- Three of these, stacked, fill 15 mm between the folded metal fork and the four posts of a robot arm's forearm.
- The fork's base is 2 mm sheet, 28 mm wide and 52 mm long over its legs. Its flat part is 44 mm long.
- The posts are M3 hexagons, 5.5 mm across flats, with a flat end 5.5 mm in diameter. They stand on a rectangle of 13 × 17 mm, the 13 along the fork's length.
- Long screws run from the fork through the stack into the posts.
- Jammed, the forearm bends the joint with up to 4.5 N m, across the 17 mm spacing.
- Light weight matters. Indoor use.
- 600 a year.

Three pieces share 15 mm, so each is 5 mm thick, a stock sheet size. ABS is light, and a router cuts outline and holes together. A laser would leave melted rims that keep the layers from lying flat, and ABS gives off poisonous fumes under it.

The bending puts 4.5 / 0.017 / 2 = 132 N on each post. A post's end, less the screw hole, has about 14 mm² to press on, so the plastic sees some 10 MPa from the bending alone. The screws' own pull comes on top. Tightened with 0.15 N m, an M3 screw pulls with about 0.15 / (0.2 × 0.003) = 250 N. That keeps the posts seated at first, and makes (250 + 132) / 14 = 27 MPa at worst. ABS yields at about 40 MPa, so it can carry that for the short time of a jam. At 1 N m, common for M3 in metal, the pull alone would make some 120 MPa, and the posts would sink in. So the screws must get no more than 0.15 N m beyond the torque that turns them in before they seat. Their pull alone, 250 / 14 = 18 MPa, is there all the time, and ABS creeps under it. The pull fades, and below 132 N a jam can lift the posts. So the screws must be loosened a turn and tightened afresh after the first weeks, and again whenever the forearm rocks.

The outline does the real work. Posts standing straight on the fork's thin base would bend it between its legs. At 46 × 28 mm, the block covers the whole flat of the base and presses next to the legs, where the fork is stiff. Its corners are rounded by 2 mm.

The four holes are 3.6 mm, so that a long M3 screw passes three layers that don't line up perfectly.

The model, in CadQuery:

```python
"""Forearm spacer."""

import cadquery as cq

THICK = 5
WIDE = 3.6  # M3 clearance in thick plastic
CORNER = 2
SPACER_SIZE = (46, 28)
FOREARM_HOLES = (13, 17)


result = (
    cq.Workplane("XY")
    .rect(*SPACER_SIZE)
    .extrude(THICK)
    .edges("|Z")
    .fillet(CORNER)
    .faces(">Z")
    .workplane(origin=(0, 0, THICK))
    .rarray(*FOREARM_HOLES, 2, 2)
    .hole(WIDE)
)
```
